We need the large gear that turns a robot's track axle, running in semi-fluid grease. Measure along the axle from the retaining ring's face.

The axle is 40 mm across. Two opposite keys, 10 mm wide, stand 2.3 mm proud of it from 2 to 16 mm. At 17 mm comes the inner ring of a 40 × 62 × 12 mm bearing, and the gear has to fill the length between ring and bearing. The bearing's housing begins at 12 mm with a 62 mm bore, and a circlip in it leaves only 50 mm free.

It meshes with a 31-tooth pinion, module 1.5, 20°, at 69.75 mm centres, whose teeth reach from −1 to 10.5 mm. The gear room is 97 mm across. The axle turns at 42 rpm both ways, with 22 N m rated and 40 N m at peak. We use 24 a year, and every gram counts.

The centre distance settles the teeth: 2 × 69.75/1.5 − 31 = 62, for a ratio of 2:1 and 96 mm over the tips. At peak the teeth carry 40 N m/46.5 mm = 860 N. Over a 10 mm face that bends them by about 140 MPa, which plain C45 takes without hardening. Surface wear is left for an endurance test.

The blank is turned, hobbed and broached. The toothed disc ends at 10 mm, 2 mm short of the housing. From there a 49 mm hub passes inside the circlip and meets the bearing at 17 mm, so ring and bearing hold the gear endways.

Two keyways run right through for the broach. The keys see 40 N m/21 mm/2 = 950 N each, or 30 MPa.

Ten 14 mm holes lighten the disc and leave 4 mm of rim under the tooth roots.

The model, in build123d:

```python
"""Spur gear. z runs along the axle from the robot's middle: the retaining ring's face is at 111, and the bearing at 128."""

import math
from build123d import *

HUB_PLAY = 0.03
KEY_W = 10
KEY_IN_HUB = 2.4
AXLE_D = 40
INNER_BEARING = 128
SPUR_M = 1.5
SPUR_TEETH = 62
SPUR_AT = 111
SPUR_W = 10
BACKLASH = 0.1
SPUR_HOLES = (10, 33.5, 14)  # count, radius, diameter
UP, DOWN = (Align.CENTER, Align.CENTER, Align.MIN), (Align.CENTER, Align.CENTER, Align.MAX)


def corners(profile):
    """(radius, z) along a turned outline that is given as (diameter, z) or (diameter, z, chamfer)."""
    points, out = [Vector(p[0] / 2, p[1]) for p in profile], []
    for k, p in enumerate(profile):
        ends = (points[k - 1], points[(k + 1) % len(points)])
        out += [points[k] + (e - points[k]).normalized() * p[2] for e in ends] if len(p) > 2 else [points[k]]
    return [(p.X, p.Y) for p in out]


def section(profile):
    with BuildSketch(Plane.XZ) as sketch:
        with BuildLine():
            Polyline(*corners(profile), close=True)
        make_face()
    return sketch.sketch


def circle_of(pcd, count, start=0):
    return [(pcd / 2 * math.cos(a), pcd / 2 * math.sin(a)) for a in (math.radians(start + k * 360 / count) for k in range(count))]


def bored(places, d, depth):
    with Locations(*places):
        Cylinder(d / 2, depth, align=DOWN, mode=Mode.SUBTRACT)


def on(points, z, down=False):
    return [Pos(x, y, z) * Rot(180 * down, 0, 0) for x, y in points]


def two_keyways(bore, start, end):
    with Locations((0, 0, start)):
        Box(KEY_W, bore + 2 * KEY_IN_HUB, end - start, align=UP, mode=Mode.SUBTRACT)


def involute(pressure):
    return math.tan(pressure) - pressure


def polar(r, a):
    return r * math.cos(a), r * math.sin(a)


def teeth(m, count):
    """Involute teeth of 20 degrees, one of them on +x."""
    r, pressure = m * count / 2, math.radians(20)
    base, root, tip = r * math.cos(pressure), r - 1.25 * m, r + m
    half = lambda at: math.pi / 2 / count - BACKLASH / 2 / r + involute(pressure) - involute(math.acos(min(base / at, 1)))
    radii = [root + (tip - root) * k / 5 for k in range(6)]
    with BuildSketch() as sketch:
        with BuildLine():
            for a in (2 * math.pi * k / count for k in range(count)):
                Spline(*[polar(at, a - half(at)) for at in radii])
                ThreePointArc(polar(tip, a - half(tip)), polar(tip, a), polar(tip, a + half(tip)))
                Spline(*[polar(at, a + half(at)) for at in radii[::-1]])
                ThreePointArc(polar(root, a + half(root)), polar(root, a + math.pi / count), polar(root, a + 2 * math.pi / count - half(root)))
        make_face()
    return sketch.sketch


SPUR_GEAR = [(AXLE_D + HUB_PLAY, SPUR_AT, 0.5), (SPUR_M * (SPUR_TEETH + 2), SPUR_AT), (SPUR_M * (SPUR_TEETH + 2), SPUR_AT + SPUR_W), (49, SPUR_AT + SPUR_W),
             (49, INNER_BEARING, 0.5), (AXLE_D + HUB_PLAY, INNER_BEARING, 0.5)]


def cut_teeth(m, count, start, width):
    with BuildSketch(Plane.XY.offset(start)) as gaps:
        Circle(m * (count / 2 + 2))
        add(teeth(m, count), mode=Mode.SUBTRACT)
    extrude(gaps.sketch, width, dir=(0, 0, 1), mode=Mode.SUBTRACT)


with BuildPart() as part:
    revolve(section(SPUR_GEAR), Axis.Z)
    cut_teeth(SPUR_M, SPUR_TEETH, SPUR_AT, SPUR_W)
    bored(on(circle_of(2 * SPUR_HOLES[1], SPUR_HOLES[0]), SPUR_AT + SPUR_W), SPUR_HOLES[2], SPUR_W)
    two_keyways(AXLE_D, SPUR_AT, INNER_BEARING)

result = part.part
```
